The table carries the customer's load on a sealed linear axis while a 110 mm steel strip passes through it. Zero is the centre of the saddle's top; y is the travel.

- Saddle: M6 threads at x ±37, y 0 and ±60; 8 mm pins at (−25, −54) and (25, 54); grease ports at (24.5, ±25).
- Body: 95 mm slot, covers 6 high.
- Strip: lifted to 20, falling at 20° toward the rollers.
- Tool plate at 29: M8 at 136 × 124, 8 mm pins 136 apart.
- Roller shafts, 7 mm: y ±93, height 13, 126 clear between supports.
- Strip guides: 58 wide, seated at 11.5 from y ±41 outward, M3 at (±22, ±46).
- Dust cover: 154 wide, roof resting at 26.8.
- Sides, y ±25, height 14: sensor flag (M5) left, 5 mm grease nipples right.

Static limits: 1,177 N; 785 N·m pitch and yaw, 589 roll. 600 yearly.

The load has to get past the strip, so the table is a channel: a neck below, a pad on each side, and the strip running between them. The neck is 88 mm wide and leaves 3.5 mm a side in the slot, or about 0.9 mm at its rounded root. The channel is 113 mm wide, 1.5 mm clear of each edge of the strip. Its floor lies 1.5 mm under the lifted strip and slopes down toward both ends, where the strip descends.

I mill it from 6061-T6 plate. Four arms reach past the pads; their bores are reamed in line, so each roller's shaft slips through.

The saddle's pins are 119 mm apart. Yaw puts 785 / 0.119 = 6,600 N on each, or 131 MPa of shear in 8 mm. One pin has a round hole, the other a slot that points at it, so tables interchange without reaming in pairs.

Grease runs through drilled galleries from the right side, so the load can stay on.

The model, in CadQuery:

```python
"""Table. The saddle's top, the brief's zero, lies at z = 78 here; x and y are the brief's."""

import math
import cadquery as cq

PITCH = {3: 0.5, 4: 0.7, 5: 0.8, 6: 1, 8: 1.25}
CORE = {3: 2.5, 4: 3.3, 5: 4.2, 6: 5, 8: 6.8}
CLEAR = {3: 3.4, 4: 4.5, 5: 5.5, 6: 6.6}
COUNTERBORE = {3: 6.5, 4: 8, 5: 9.5, 6: 11}
LOAD_M = 8
FLAG_M = 5
TABLE_M = 6
GUIDE_M = 3
TABLE_PIN_D = 8
PIN_SLOT_WAY, PIN_SLOT_PLAY = 1, 0.02  # the saddle's right dowel stands in a slot: its room toward the left one, and across
SEAM = 0.2
NIPPLE_D = 5
NIPPLE_SEAT = 7
GALLERY_D, GALLERY_L, RISER_D = 4.5, 54, 4  # drilled across the table, and down through its neck
NUT_PORT_CIRCLE = 53
NUT_PORT_ANGLE = 22.5
CARRIAGE_W = 154
PAD_W, PAD_L, PAD_Z, TABLE_Z = 19, 140, 107, 84.5
LOAD_X, LOAD_Y, LOAD_PIN = 68, 62, 8
LOAD_THREAD, LOAD_PIN_DEEP = 16, 12
HOOD_Z = (85, 106)
HOOD_T = 1.2  # it carries a leaning hand from ledge to ledge, clear of the strip
SADDLE_Z = 78
NECK_X, TABLE_BOLT_X, TABLE_BOLT_Y, TABLE_PIN_X, TABLE_PIN_Y, TABLE_SEAT = 44, 37, 60, 25, 54, 5
PAD_X, LEDGE_Z = CARRIAGE_W / 2 - PAD_W, HOOD_Z[1] - HOOD_T  # the cover rests on a ledge inside each pad
CHANNEL_X, CHANNEL_Z, RAMP_Y, RAMP_ANGLE = 56.5, 96.5, 48, 17  # the strip's way between the pads; its floor falls toward both ends
RAMP_DROP = (PAD_L / 2 - RAMP_Y) * math.tan(math.radians(RAMP_ANGLE))
ROOT_R, NECK_R, CORNER_R = 2, 5, 5.5  # above and below the webs that carry the pads; the table's upright inside corners
GUIDE_Y = (41, 64)
GUIDE_Z = 89.5
GUIDE_POCKET_X = 30
GUIDE_SCREW_X = 22
GUIDE_SCREW_Y = 46
GUIDE_THREAD = 7
ROLLER_Y, ROLLER_Z = 93, 91
SHAFT_D = 7
ARM_X, ARM_Y, ARM_Z = 63, 101, 97.5  # the table's four arms for the rollers: inner face, tip and top
SHAFT_L = CARRIAGE_W - 2 * HOOD_T
FLAG_SCREW_Y = 25
FLAG_SCREW_Z = 92
FLAG_THREAD = 11
UP = (0, 0, 1)
DOWN = (0, 0, -1)
RIGHT = (1, 0, 0)
LEFT = (-1, 0, 0)
SIDES = (-1, 1)


def row(pitch, count, middle=0):
    return [middle + pitch * (k - (count - 1) / 2) for k in range(count)]


TABLE_BOLTS = [(s * TABLE_BOLT_X, y) for s in SIDES for y in row(TABLE_BOLT_Y, 3)]
TABLE_PINS = [(s * TABLE_PIN_X, s * TABLE_PIN_Y) for s in SIDES]
LOAD_SCREWS = [(s * LOAD_X, e * LOAD_Y) for s in SIDES for e in SIDES]
LOAD_PINS = [(s * LOAD_X, 0) for s in SIDES]
GUIDE_SCREWS = [(s * GUIDE_SCREW_X, e * GUIDE_SCREW_Y) for e in SIDES for s in SIDES]
RISER_X = NUT_PORT_CIRCLE / 2 * math.cos(math.radians(NUT_PORT_ANGLE))
RISERS = [(RISER_X, e * FLAG_SCREW_Y) for e in SIDES]


def both_sides(half):
    """A symmetric outline from its right half, which is listed upward."""
    return [*half, *[(-x, *rest) for x, *rest in reversed(half)]]


def end_blocks(width, y, z, height):
    """A block with rounded upright corners at either end of the table."""
    return (
        cq.Workplane("XY", origin=(0, 0, z))
        .pushPoints([(0, e * y) for e in SIDES])
        .rect(width, PAD_L)
        .extrude(height)
        .edges("|Z")
        .fillet(CORNER_R)
    )


def bored(body, mouths, way, d, depth):
    for at in mouths:
        body = body.cut(cq.Solid.makeCylinder(d / 2, depth, cq.Vector(at), cq.Vector(way)))
    return body


def drilled(body, mouths, way, d, depth):
    """Blind holes that end in the drill's point."""
    body = bored(body, mouths, way, d, depth)
    for at in mouths:
        bottom = cq.Vector(at) + cq.Vector(way) * depth
        body = body.cut(cq.Solid.makeCone(d / 2, 0, 0.3 * d, bottom, cq.Vector(way)))
    return body


def tapped(body, mouths, way, m, depth):
    """Blind threads, drilled three pitches deeper."""
    body = drilled(body, mouths, way, CORE[m], depth + 3 * PITCH[m])
    return bored(body, mouths, way, m, depth)


def counterbored(body, mouths, way, m, sink, depth):
    body = bored(body, mouths, way, COUNTERBORE[m], sink)
    return bored(body, mouths, way, CLEAR[m], depth)


def dowel_slot(body, mouth, other, d, depth):
    """Upward from its mouth. It points at the other dowel, so that their distance may scatter while its flanks keep the piece from turning."""
    plane = cq.Plane(origin=mouth, xDir=cq.Vector(other) - cq.Vector(mouth), normal=UP)
    width = d + PIN_SLOT_PLAY
    return body.cut(cq.Workplane(plane).slot2D(PIN_SLOT_WAY + width, width).extrude(depth))


side, end = CARRIAGE_W / 2, PAD_L / 2
left_pin, right_pin = ((x, y, SADDLE_Z) for x, y in TABLE_PINS)

table = (
    cq.Workplane("XZ", origin=(0, end, 0))
    .polyline(both_sides([(NECK_X, SADDLE_Z), (NECK_X, TABLE_Z), (side, TABLE_Z), (side, PAD_Z), (PAD_X, PAD_Z), (PAD_X, LEDGE_Z)]))
    .close()
    .extrude(PAD_L)
    .edges("|Y")
    .edges(cq.selectors.BoxSelector((-NECK_X - 1, -1, TABLE_Z - 1), (NECK_X + 1, 1, TABLE_Z + 1)))
    .fillet(NECK_R)
)

# the strip's channel
channel = (
    cq.Workplane("YZ")
    .polyline(both_sides([(RAMP_Y, CHANNEL_Z), (end, CHANNEL_Z - RAMP_DROP), (end, PAD_Z)]))
    .close()
    .extrude(CHANNEL_X, both=True)
)
table = (
    table.cut(channel)
    .edges("not(|X or |Z)")
    .edges(cq.selectors.BoxSelector((-side, -end, CHANNEL_Z - RAMP_DROP), (side, end, CHANNEL_Z + SEAM)))
    .fillet(ROOT_R)
)

# the rollers' arms, relieved where the cover's sides end
reliefs = (
    cq.Workplane("XY", origin=(0, 0, TABLE_Z))
    .rarray(CARRIAGE_W, PAD_L + 2 * CORNER_R, 2, 2)
    .circle(CORNER_R)
    .extrude(ARM_Z - TABLE_Z)
)
arms = (
    cq.Workplane("XY", origin=(0, 0, TABLE_Z))
    .pushPoints([(0, e * (end + ARM_Y) / 2) for e in SIDES])
    .rect(SHAFT_L, ARM_Y - end)
    .extrude(ARM_Z - TABLE_Z)
    .cut(end_blocks(2 * ARM_X, PAD_L, TABLE_Z, ARM_Z - TABLE_Z))
    .cut(reliefs)
)
table = table.union(arms)

# the strip guides' pockets lie over the neck, clear of the webs
table = table.cut(end_blocks(2 * GUIDE_POCKET_X, GUIDE_Y[0] + end, GUIDE_Z, CHANNEL_Z - GUIDE_Z))

for d, depth in ((LOAD_M, LOAD_THREAD), (CORE[LOAD_M], PAD_Z - TABLE_Z)):  # the load's threads, drilled through
    table = bored(table, [(x, y, PAD_Z) for x, y in LOAD_SCREWS], DOWN, d, depth)
table = tapped(table, [(x, y, GUIDE_Z) for x, y in GUIDE_SCREWS], DOWN, GUIDE_M, GUIDE_THREAD)
table = drilled(table, [(x, y, PAD_Z) for x, y in LOAD_PINS], DOWN, LOAD_PIN, LOAD_PIN_DEEP)  # H7
table = counterbored(table, [(x, y, CHANNEL_Z) for x, y in TABLE_BOLTS], DOWN, TABLE_M, CHANNEL_Z - SADDLE_Z - TABLE_SEAT, CHANNEL_Z - SADDLE_Z)
table = bored(table, [left_pin], UP, TABLE_PIN_D, GUIDE_Z - SADDLE_Z)  # H7 through
table = dowel_slot(table, right_pin, left_pin, TABLE_PIN_D, GUIDE_Z - SADDLE_Z)
table = bored(table, [(-side, e * ROLLER_Y, ROLLER_Z) for e in SIDES], RIGHT, SHAFT_D, CARRIAGE_W)  # H7, in line
table = tapped(table, [(-side, e * FLAG_SCREW_Y, FLAG_SCREW_Z) for e in SIDES], RIGHT, FLAG_M, FLAG_THREAD)
for d, depth in ((NIPPLE_D, NIPPLE_SEAT), (GALLERY_D, GALLERY_L)):  # the grease nipples' seats, H7, and their galleries
    table = drilled(table, [(side, y, FLAG_SCREW_Z) for _, y in RISERS], LEFT, d, depth)
table = bored(table, [(x, y, SADDLE_Z) for x, y in RISERS], UP, RISER_D, FLAG_SCREW_Z - SADDLE_Z)

result = table
```
